The axle joins two plastic drive wheels and a plastic face gear in a toy robot. Its middle is the datum. It runs in greased holes of 2.2 mm in plastic ribs that reach from 8.75 to 10.05 mm on each side. The wheels have blind bores of 1.95 mm that open at 10.25 mm and must bottom at 14.5 mm. The gear, bored 1.95 mm, is pressed on from one end and has to stop with its toothed face exactly 5.0 mm from the middle; its back is at 8.55 mm. A pinion turns above the middle: its end, 2.3 mm in radius, is 2.2 mm over the axle's centre, and its teeth, 4.8 mm in radius, begin at 3.6 mm. Each wheel bears up to 29 N at 13 mm, and the gear brings up to 55 mN m and turns at up to about 230 rpm. 100,000 a year.

A plain 2 mm wire would carry the load. Bending is 29 N x 3.6 mm / 0.785 mm³ = 133 MPa, and 55 mN m adds 35 MPa of shear. But the gear needs a positive stop, because its depth on the pinion depends on that 5.0 mm. I give the axle a collar, 3.6 mm across, from 4.2 to 5.0 mm. At 1.8 mm radius it stays well below the pinion's teeth.

Turning it from 3.6 mm bar would cut most of the steel away. Cold heading upsets the collar from about 2.6 mm of wire, 1.3 diameters, which one blow can do without buckling. That calls for a soft steel such as C10C, and nickel plating keeps it from rusting.

The axle is 29 mm long, so that its ends meet the floors of the wheels' bores and set their spacing. The ends are pointed by 0.3 mm to start the press. Knurls are rolled where wheels and gear grip, and the bearing lengths stay smooth.

The model, in build123d:

```python
"""Drive axle."""

from collections import namedtuple
from build123d import *

TRACK = 26
SHAFT = 2.0
CAP = 1.0  # closes the bore of a pinion or wheel, which is pressed on until it meets the shaft's end
Gear = namedtuple("Gear", "module teeth shift")
TURRET_PINION = Gear(0.8, 10, 0.1)
AXLE_COLLAR = (3.6, 0.8)  # stops the crown
WHEEL_W = 5


def closed(profile):
    """A profile run in to the axis at both ends."""
    return [(0, profile[0][1]), *profile, (0, profile[-1][1])]


def pitch_r(gear):
    return gear.module * gear.teeth / 2


def tip_r(gear):
    return pitch_r(gear) + gear.module * (gear.shift + (0.9 if gear.teeth < 17 else 1))


def crown_root(pinion):
    return tip_r(pinion) + pinion.module / 4


POINT = 0.3


def axle_profile(length, point=POINT):
    r, end = SHAFT / 2, length / 2
    return closed([(r - point, -end), (r, point - end), (r, end - point), (r - point, end)])


def collar_profile(d, z, height, shank=SHAFT):
    return [(shank / 2, z - 0.1), (shank / 2 + 0.1, z), (d / 2 - 0.2, z), (d / 2, z + 0.2), (d / 2, z + height - 0.2), (d / 2 - 0.2, z + height)]


AXLE_END = (TRACK + WHEEL_W) / 2 - CAP
AXLE_COLLAR_AT = crown_root(TURRET_PINION) - AXLE_COLLAR[1]
DRIVE_AXLE = [*axle_profile(2 * AXLE_END)[:3], *collar_profile(AXLE_COLLAR[0], AXLE_COLLAR_AT, AXLE_COLLAR[1]), (SHAFT / 2, crown_root(TURRET_PINION)),
              *axle_profile(2 * AXLE_END)[3:]]
profile = DRIVE_AXLE

with BuildPart() as part:
    with BuildSketch(Plane.XZ):
        Polygon(*profile, align=None)
    revolve(axis=Axis.Z)

result = part.part
```
